A robot car's drive wheel needs a hub that joins a gearmotor shaft to a rubber tyre and also takes building-block pins from outside. Distances run outwards from the tyre's middle plane, in mm.

The shaft is 5.4 across with two flats 3.7 apart and ends at −6. The car's wall is at −13.5. A 2.2 × 14 tapping screw with a head 4.2 across and 1.8 high goes into the shaft's end from outside.

The tyre is 21 wide. Its bore is 50.6 across and stretches on to a 52 seat. A rib round the middle of the bore is 1 high, 3.2 wide at its root and 2.4 at its tip.

Blocks use an 8 pitch: pin holes 4.9, counterbored 6.2 × 0.8, with the pin's lip catching 7.1 below the face.

Torque reaches 0.13 N m and the wheel carries 4 N. Two per car, 6,000 a year, used indoors.

At 6,000 a year a moulded ABS hub gives the flatted socket, tyre groove and pin holes in one piece.

Twelve block holes lie on circles of 8 and 16 mm radius, two on each of six spokes. The spokes are 7.5 mm deep, so a pin's lip snaps out into a shallow recess behind. From the outer hole on, each spoke forks round a 3 mm slot, which avoids a thick lump that would sink.

The boss runs back to −12.5 and stops 1 mm from the wall. It grips the shaft over about 6 mm. At 0.13 N m the peak pressure on the flats is about 8 MPa, which ABS bears. The socket has a wider mouth to guide the shaft in.

The rim is 52 mm across with a groove for the tyre's rib, so the tyre cannot walk off sideways. The screw's head is sunk 1.4 mm into the face, so only 0.4 mm of it stands out.

The part in CadQuery (millimetres):

```python
"""Hub. z runs outwards from the middle of the tyre."""

from math import cos, radians, sin, sqrt, tan
import cadquery as cq

DRAFT = 1.0
SLIM_DRAFT = 0.6  # ribs, bosses and bores
ROOT_R = 0.45  # where ribs, bosses and walls meet a floor
GAP = 0.1  # of a slip fit
GRID = 8
BLOCK_BORE, BLOCK_CATCH = 4.9, 7.1  # a pin's lip snaps out so far below the face
BLOCK_RECESS_D, BLOCK_RECESS = 6.2, 0.8
TAPPING_CLEAR = 2.4
TAPPING_RECESS = 4.7
TRACK = 119
RIM_R, RIM_BORE_R = 26, 23.8
RIM_OUT, RIM_IN = 3, -8  # faces of the rim, from the middle of the tyre
BEAD_H, BEAD_ROOT, BEAD_TIP = 1, 3.2, 2.4  # the tyre's rib in the rim's groove
SPOKES, STAR_R, SPOKE_TIP_W, SPOKE_SLOT, SPOKE_DEPTH, HUB_NOTCHES = 6, 10.9, 5.6, 3, 7.5, (7, 1.2)
HUB_BOSS_D, HUB_BOSS_END, HUB_CORE_D, HUB_SCREW_SINK = 8.6, -12.5, 3.4, 1.4
SHEET = 1.5
CHASSIS_W = 92
SHAFT_D = 5.4
SHAFT_FLAT = 3.7
SHAFT_OUT = 9


def turned(profile):
    """A round body from its (r, z) profile."""
    return cq.Workplane("XZ").polyline(profile).close().revolve(360, (0, 0, 0), (0, 1, 0))


def cone(d, height, draft=SLIM_DRAFT):
    """A drafted pin, d across at z = 0, that narrows towards z = height."""
    return turned([(0, 0), (d / 2, 0), (d / 2 - abs(height) * tan(radians(draft)), height), (0, height)])


def wedge(width, length, height, draft=SLIM_DRAFT):
    """A drafted block, width x length at z = 0, that narrows towards z = height."""
    lean = 2 * abs(height) * tan(radians(draft))
    return (
        cq.Workplane("XY")
        .rect(width, length)
        .workplane(offset=height)
        .rect(width - lean, length - lean)
        .loft(ruled=True)
    )


def block_hole():
    """For a building-block pin, down from the face at z = 0."""
    return cone(BLOCK_BORE + GAP, -BLOCK_CATCH).union(cone(BLOCK_RECESS_D, -BLOCK_RECESS, DRAFT))


def shaft_section(z, play=0):
    """The outline of the two-flat shaft at height z."""
    r, flat = (SHAFT_D + play) / 2, (SHAFT_FLAT + play) / 2
    x = sqrt(r**2 - flat**2)
    return (
        cq.Workplane("XY", origin=(0, 0, z))
        .moveTo(x, -flat)
        .threePointArc((r, 0), (x, flat))
        .lineTo(-x, flat)
        .threePointArc((-r, 0), (-x, -flat))
        .close()
        .val()
    )


def on_spokes(tool, radius):
    """A copy of the tool on each spoke, at the outer face."""
    return (
        cq.Workplane("XY", origin=(0, 0, RIM_OUT))
        .polarArray(radius, 90, 360, SPOKES)
        .eachpoint(lambda loc: tool.val().moved(loc), True)
    )


SHAFT_END = CHASSIS_W / 2 - SHEET + SHAFT_OUT - TRACK / 2  # from the middle of the tyre

back, half_turn = RIM_OUT - SPOKE_DEPTH, radians(180 / SPOKES)
root, tip = (STAR_R * cos(half_turn), STAR_R * sin(half_turn)), (RIM_BORE_R + 0.6, SPOKE_TIP_W / 2)

star_points = []
for i in range(SPOKES):
    a = radians(90 + i * 360 / SPOKES)
    for x, y in ((root[0], -root[1]), (tip[0], -tip[1]), tip):
        star_points.append((x * cos(a) - y * sin(a), x * sin(a) + y * cos(a)))
star = (
    cq.Sketch()
    .polygon([*star_points, star_points[0]])
    .vertices(cq.selectors.BoxSelector((-STAR_R - 0.1, -STAR_R - 0.1, -1), (STAR_R + 0.1, STAR_R + 0.1, 1)))
    .fillet(ROOT_R)
)
hub = cq.Workplane("XY", origin=(0, 0, back)).placeSketch(star).extrude(SPOKE_DEPTH, taper=SLIM_DRAFT)
# each spoke forks from its outer hole on
hub = hub.cut(on_spokes(wedge(RIM_R, SPOKE_SLOT, -SPOKE_DEPTH), 2 * GRID + RIM_R / 2))

lean = tan(radians(SLIM_DRAFT))
groove = [
    (RIM_R, -BEAD_ROOT / 2),
    (RIM_R - BEAD_H, -BEAD_TIP / 2),
    (RIM_R - BEAD_H, BEAD_TIP / 2),
    (RIM_R, BEAD_ROOT / 2),
]
rim = turned([
    (RIM_BORE_R + (back - RIM_IN) * lean, RIM_IN),
    (RIM_R - 0.6, RIM_IN),
    (RIM_R, RIM_IN + 0.6),
    *groove,
    (RIM_R, RIM_OUT - 0.3),
    (RIM_R - 0.3, RIM_OUT),
    (RIM_BORE_R + SPOKE_DEPTH * lean, RIM_OUT),
    (RIM_BORE_R, back),
])
rim = rim.edges("%CIRCLE").filter(lambda e: abs(e.radius() - (RIM_R - BEAD_H)) < 1e-4).fillet(ROOT_R)
hub = hub.union(rim)

hub = hub.union(cone(HUB_BOSS_D, HUB_BOSS_END - back).translate((0, 0, back)))
hub = hub.edges(
    cq.selectors.BoxSelector(
        (-HUB_BOSS_D / 2 - 0.2, -HUB_BOSS_D / 2 - 0.2, back - 0.1),
        (HUB_BOSS_D / 2 + 0.2, HUB_BOSS_D / 2 + 0.2, back + 0.1),
        boundingbox=True,
    )
).fillet(ROOT_R)

through_hole = block_hole().union(
    cone(BLOCK_RECESS_D, SPOKE_DEPTH - BLOCK_CATCH, DRAFT).translate((0, 0, -SPOKE_DEPTH))
)
for radius in (GRID, 2 * GRID):
    hub = hub.cut(on_spokes(through_hole, radius))
hub = hub.cut(wedge(*HUB_NOTCHES, -BLOCK_RECESS).translate((0, 0, RIM_OUT)))

# for the TT motor's two-flat shaft
socket = cq.Solid.makeLoft(
    [
        shaft_section(HUB_BOSS_END, 1),
        shaft_section(HUB_BOSS_END + 0.5, 1.5 * GAP),
        shaft_section(SHAFT_END, 0.2 * GAP),
    ],
    True,
)
hub = hub.cut(cq.Workplane(obj=socket))

seat = RIM_OUT - HUB_SCREW_SINK
hub = hub.cut(turned([
    (0, SHAFT_END),
    (HUB_CORE_D / 2, SHAFT_END),
    (HUB_CORE_D / 2 - 0.1, seat - 2),
    (TAPPING_CLEAR / 2, seat - 2),
    (TAPPING_CLEAR / 2, seat),
    (TAPPING_RECESS / 2, seat),
    (TAPPING_RECESS / 2, RIM_OUT),
    (0, RIM_OUT),
]))

result = hub
```
